The rear half of the shell round a drone's rolling camera head. It turns ±90° beside a fixed collar, in wind at 110 km/h, rain and sun. 150 a year; keep it light.

Datum: the collar's front edge on the roll axis, forward positive.
- Collar: 136 mm across. The shell must not touch it.
- Front half: meets it at 104, where it is 196 mm across. Its camera slot, 68 mm wide, runs on underneath as far as 74, and the slot's lining reaches into this part.
- Neck ring: is glued inside the rear end. Four radial M3 screws, at 45° to the vertical, hold it at 15; their heads, 5.7 mm across, bear on the ring at a radius of 73 mm and must stay reachable.
- Balance weight, 106 g: a 46° arc between radii of 83 and 95.9 mm, from 88 to 103, centred 30° to the right of the top. It must sit at exactly that angle.

The shell carries little: about 17 N of wind (572 Pa on 0.03 m²), the front half and the weight. A wall of 1.5 mm in ASA does that, and ASA stands sun and rain.

At 150 a year I print it. It stands on its neck and widens upward by no more than about 34° from the vertical, so it needs no support inside. Paint closes the surface.

The line runs smoothly from 196 mm at the front joint to just over the collar's 136 mm, and the part ends 1.5 mm short of the collar, so it turns freely.

The screws don't clamp the thin wall. Four 7.5 mm holes let their heads through to the neck ring, which takes the load.

Two low ribs inside, 46° apart, set the weight's angle while the glue cures. The wall's inside narrows toward the neck: at 88 it is at a radius of about 96.1 mm, and the weight reaches 95.9. A shallow cut between the ribs, to a radius of 96.1 mm as far as 87.5, keeps at least 0.2 mm for the glue. It takes off no more than 0.05 mm, and leaves about 1.45 mm of wall there. The camera slot is cut through underneath, with rounded rear corners.

The part in CadQuery (millimetres):

```python
"""Head barrel. Two ribs inside it locate the balance weight, and between them the wall is trimmed by up to 0.05 to keep room for its glue.
The origin is the brief's datum, but z points backward, so the brief's distances are negative here; x points left and y down.
HEAD, HEAD_SEAM, SLOT_TURN and SLOT_END also count backward, on a scale where the collar's front edge lies at COLLAR_Y."""

import math
import cadquery as cq

BOND = 0.15
COLLAR_Y = 209
HEAD = [(-38, 0), (-33, 30), (-16, 59), (12, 81), (50, 94), (95, 98), (140, 95), (178, 85), (208, 69)]   # y, radius
HEAD_WALL = 1.5
HEAD_SEAM = 105
DRAFT = 0.6
SLOT_HALF = 34
SLOT_TURN = 70
SLOT_END = 135
SLOT_R = 18
QUARTERS = (45, 135, 225, 315)
WEIGHT_R = (83, 95.9)
WEIGHT_T = 15
WEIGHT_AT = 240
WEIGHT_ARC = 46
YOKE_Z = -18
YOKE_T = 6
SIDES = (1, -1)                         # the two ends of the weight's arc


def tan(angle):
    return math.tan(math.radians(angle))


def block(x0, x1, y0, y1, z0, z1):
    (x0, x1), (y0, y1), (z0, z1) = sorted((x0, x1)), sorted((y0, y1)), sorted((z0, z1))
    return cq.Workplane("XY", origin=(x0, y0, z0)).box(x1 - x0, y1 - y0, z1 - z0, centered=False)


def head_section(inset, end):
    """Half the head's section, inset from the outside, back to z = end."""
    outline = cq.Edge.makeSpline(
        [cq.Vector(r, y - COLLAR_Y, 0) for y, r in HEAD],
        tangents=[cq.Vector(1, 0, 0), cq.Vector(-0.55, 0.83, 0)],
    )
    points = []
    for k in range(25):
        point, tangent = outline.positionAt(k / 24), outline.tangentAt(k / 24)
        points.append((max(point.x - tangent.y * inset, 0), point.y + tangent.x * inset))
    last = outline.tangentAt(1)
    return (
        cq.Workplane("XZ")
        .spline(points, tangents=[(1, 0), (last.x, last.y)])
        .lineTo(points[-1][0], end)
        .lineTo(0, end)
        .close()
    )


def head_slot():
    """The opening that the cameras look through; y points down. It widens toward the nose by 0.6° on each side."""
    end, turn = SLOT_END - COLLAR_Y, SLOT_TURN - COLLAR_Y
    half = SLOT_HALF + tan(DRAFT) * (turn - end)
    return (
        cq.Workplane("XZ")
        .polyline([(-SLOT_HALF, turn), (SLOT_HALF, turn), (half, end), (-half, end)])
        .close()
        .extrude(-130)
        .edges("|Y and >Z")
        .fillet(SLOT_R)
    )


HEAD_SCREW_Z, HEAD_SCREW_R = YOKE_Z + YOKE_T / 2, 73
NECK_Z, SEAM_Z = HEAD[-1][0] - COLLAR_Y, HEAD_SEAM - COLLAR_Y


def head_body(inset):
    return head_section(inset, 0).revolve(360, (0, 0), (0, 1))


def at_weight(part, angle):
    """Turns a part to an angle from the weight's middle and moves it to the weight's front."""
    return part.rotate((0, 0, 0), (0, 0, 1), WEIGHT_AT + angle).translate((0, 0, SEAM_Z + 1))


outside, inside, slot = head_body(0), head_body(HEAD_WALL), head_slot()
# Leaves 0.2 for glue outside the weight and 0.5 behind it; its ends lie within the ribs
pocket = at_weight(
    cq.Workplane("XY").cylinder(WEIGHT_T + 0.5, WEIGHT_R[1] + 0.2, angle=WEIGHT_ARC + 1, centered=(True, True, False)),
    -WEIGHT_ARC / 2 - 0.5,
)
room = inside.union(pocket)
for end in SIDES:
    rib = block(WEIGHT_R[1] - 2, 100, end * BOND, end * 2, -2, 50)
    room = room.cut(at_weight(rib, end * WEIGHT_ARC / 2))

barrel = outside.intersect(block(-100, 100, -100, 100, SEAM_Z, NECK_Z - 0.5)).cut(room).cut(slot)
screw_hole = cq.Workplane("YZ", origin=(HEAD_SCREW_R, 0, HEAD_SCREW_Z)).circle(7.5 / 2).extrude(12)
for angle in QUARTERS:
    barrel = barrel.cut(screw_hole.rotate((0, 0, 0), (0, 0, 1), angle))

result = barrel
```
